Shaft of a 6,000 rpm servo motor. Stations z in mm, rearward from the mounting flange's face.

- Output end 11 j6, z = -24 to -1, with key 4 x 4 x 12 at its middle and an M4 centre thread 11 deep.
- Front bearing, bore 12, z = 6 to 16, locked both ways, with a 1 mm circlip in front.
- Two magnet hubs, bore 15.1, glued, z = 23.95 to 49.95, with a 3 x 3 x 12 key across their joint. At each end, a pressed ring, bore 15 and 3 long.
- Rear bearing, bore 12, z = 60 to 68, pressed against a shoulder.
- Resolver rotor, bore 9, z = 78 to 94, keyed 3 x 3 x 12, centred, and held by a washer and an M8 x 1 nut at 3 N·m.
- The keys set the resolver's angle to the magnets.
- Loads: 3.08 N·m peak; 150 N sideways at z = -12.5.
- 5,000 a year.

Belt pull bends the shaft most near the front bearing. At the 11.5 mm relief by its collar, 3.27 N·m over 149 mm³ gives 22 MPa. The peak torque of 3.08 N·m adds 10 MPa of shear there, which makes an equivalent stress of 28 MPa; even with a notch factor of 3 that is modest, so plain C45 serves.

The shaft is turned from bar at both ends, and its seats are ground in one holding, between centres, so that they run true to each other. In front, the mouth of the M4 thread is the centre. A flat tail would give the other centre no hold, so its end has a 60° centre hole, 2 mm with a mouth of 4.25 mm. The largest diameter is a 17 mm collar at z = 16 to 20.95. The front bearing comes up to it from the front; rings, hubs, rear bearing and resolver come from the rear, over ever smaller steps: 15.04 for hubs and rings, a 14.5 neck, 12.01 for the bearing, 8.99 for the resolver.

The three keyways lie in one line, which fixes the resolver's angle and needs one milling set-up. The thread's relief lies under the resolver, so the nut clamps it fully. At 3 N·m the nut pulls about 1,900 N, or 58 MPa in the 6.4 mm relief.

CAD program (CadQuery, mm):

```python
"""Shaft."""

from math import radians, tan
import cadquery as cq

END_D, END_L, END_CHAMFER = 11, 23, 0.7
KEY_W, KEY_L, KEYWAY_DEPTH = 4, 12, 2.5
KEY_GRIP = 0.03  # P9: the keys sit tight
SHOULDER_Z = -1
TIP_Z, KEY_Z = SHOULDER_Z - END_L, SHOULDER_Z - END_L / 2
CENTRE_DEPTH, CENTRE_MOUTH = 11, 7
THREADS = {2.5: (0.45, 2.05), 3: (0.5, 2.5), 4: (0.7, 3.3), 5: (0.8, 4.2)}
DRILL_POINT = 140
EDGE_BREAK = 0.3
SHEET_T, SHEETS, END_SHEET_T = 0.5, 48, 0.75
STACK_L = SHEET_T * SHEETS + 2 * END_SHEET_T
STACK_Z = 24.2
HUB_BORE = 15
HUB_L = 13
RING_T = 3
HUB_Z = STACK_Z + STACK_L / 2 - HUB_L
PRESS = 0.04
SMALL_KEY_W = 3
SMALL_KEYWAY_DEPTH = 1.8
FRONT_BEARING, FRONT_BEARING_Z = (12, 32, 10), 6
REAR_BEARING_Z = 60
JOURNAL_D = FRONT_BEARING[0] + 0.01  # k5
COLLAR_Z = FRONT_BEARING_Z + FRONT_BEARING[2]
COLLAR_D, NECK_D = 17, 14.5
SHAFT_CLIP_D = 11.5
SHAFT_CLIP_T = 1
CLIP_PLAY = 0.1
RESOLVER_Z = 78
RESOLVER_L = 16
RESOLVER_BORE = 9
RESOLVER_PLAY = 0.01  # the least: the resolver's rotor slides on, and is centred
TAIL_D = 8
TAIL_END_Z = 104
TAIL_CENTRE_D, TAIL_CENTRE_MOUTH, TAIL_CENTRE_DEPTH = 2, 4.25, 4.4  # the seats are ground between this centre and the front one
RELIEF_D = 6.4
RELIEF_W = 2
TAIL_Z = RESOLVER_Z + RESOLVER_L - RELIEF_W  # the thread's relief lies under the resolver, so the washer sits centred
KEYWAYS = [(END_D, KEY_Z, KEY_W, KEYWAY_DEPTH), (HUB_BORE, HUB_Z + HUB_L, SMALL_KEY_W, SMALL_KEYWAY_DEPTH),
           (RESOLVER_BORE, (RESOLVER_Z + TAIL_Z) / 2, SMALL_KEY_W, SMALL_KEYWAY_DEPTH)]


def turned(corners):
    """A round piece about Z, from its half section (r, z)."""
    return cq.Workplane("XZ").polyline(corners).close().revolve(360, (0, 0, 0), (0, 1, 0))


def drilled_depth(d, depth):
    """How deep the tap drill's full diameter goes for a thread of that depth."""
    return round(depth + 2 * THREADS[d][0], 1)


def point_length(d):
    return d / 2 / tan(radians(DRILL_POINT / 2))


def blind_hole(d, depth):
    """A drilled hole along +Z."""
    return turned([(0, 0), (d / 2, 0), (d / 2, depth), (0, depth + point_length(d))])


def tapped_hole(d, depth):
    """A blind thread along +Z, with its tap drill beyond it."""
    drill, drilled = THREADS[d][1], drilled_depth(d, depth)
    return turned([(0, 0), (d / 2, 0), (d / 2, depth), (drill / 2, depth), (drill / 2, drilled),
                   (0, drilled + point_length(drill))])


def centre_mouth(d):
    """The 60 degree seat of a centre, along +Z."""
    return turned([(0, 0), (d / 2, 0), (0, d / 2 / tan(radians(30)))])


def shaft_steps():
    """Each diameter of the shaft, from the front: (diameter, from, to)."""
    hub_from, hub_to = HUB_Z - RING_T, HUB_Z + 2 * HUB_L + RING_T + 0.5
    return [(END_D, TIP_Z, SHOULDER_Z), (JOURNAL_D, SHOULDER_Z, COLLAR_Z), (COLLAR_D, COLLAR_Z, hub_from), (HUB_BORE + PRESS, hub_from, hub_to),
            (NECK_D, hub_to, REAR_BEARING_Z), (JOURNAL_D, REAR_BEARING_Z, RESOLVER_Z), (RESOLVER_BORE - RESOLVER_PLAY, RESOLVER_Z, TAIL_Z),
            (TAIL_D, TAIL_Z, TAIL_END_Z)]


def shaft_corners():
    """The shaft's outline (r, z); every step is chamfered on its larger diameter."""
    steps, corners = shaft_steps(), []
    for k, (d, start, end) in enumerate(steps):
        before = steps[k - 1][0] if k else 0
        after = steps[k + 1][0] if k + 1 < len(steps) else 0
        for z, way, other in ((start, 1, before), (end, -1, after)):
            step = (d - other) / 2
            size = END_CHAMFER if other == 0 else step if step < 0.6 else EDGE_BREAK
            corners += [(d / 2 - size, z), (d / 2, z + way * size)][::way] if step > 0 else [(d / 2, z)]
    return list(dict.fromkeys((round(r, 3), round(z, 3)) for r, z in corners))


def shaft_grooves():
    """Circlip groove, a grinding relief at each bearing's shoulder, and the thread's relief: (diameter, from, to)."""
    width = SHAFT_CLIP_T + CLIP_PLAY
    starts = (FRONT_BEARING_Z - width, COLLAR_Z - width, REAR_BEARING_Z)
    return [*[(SHAFT_CLIP_D, z, z + width) for z in starts], (RELIEF_D, TAIL_Z, TAIL_Z + RELIEF_W)]


shaft = turned([(0, TIP_Z), *shaft_corners(), (0, TAIL_END_Z)])
for d, start, end in shaft_grooves():
    shaft = shaft.cut(turned([(d / 2, start), (COLLAR_D, start), (COLLAR_D, end), (d / 2, end)]))
for tool in (tapped_hole(4, CENTRE_DEPTH), centre_mouth(CENTRE_MOUTH)):
    shaft = shaft.cut(tool.translate((0, 0, TIP_Z)))
for tool in (blind_hole(TAIL_CENTRE_D, TAIL_CENTRE_DEPTH), centre_mouth(TAIL_CENTRE_MOUTH)):
    shaft = shaft.cut(tool.rotate((0, 0, 0), (1, 0, 0), 180).translate((0, 0, TAIL_END_Z)))
for d, middle, width, depth in KEYWAYS:
    keyway = (
        cq.Workplane("YZ", origin=(d / 2 - depth, 0, middle))
        .slot2D(KEY_L, width - KEY_GRIP, 90)
        .extrude(width)
    )
    shaft = shaft.cut(keyway)

result = shaft
```
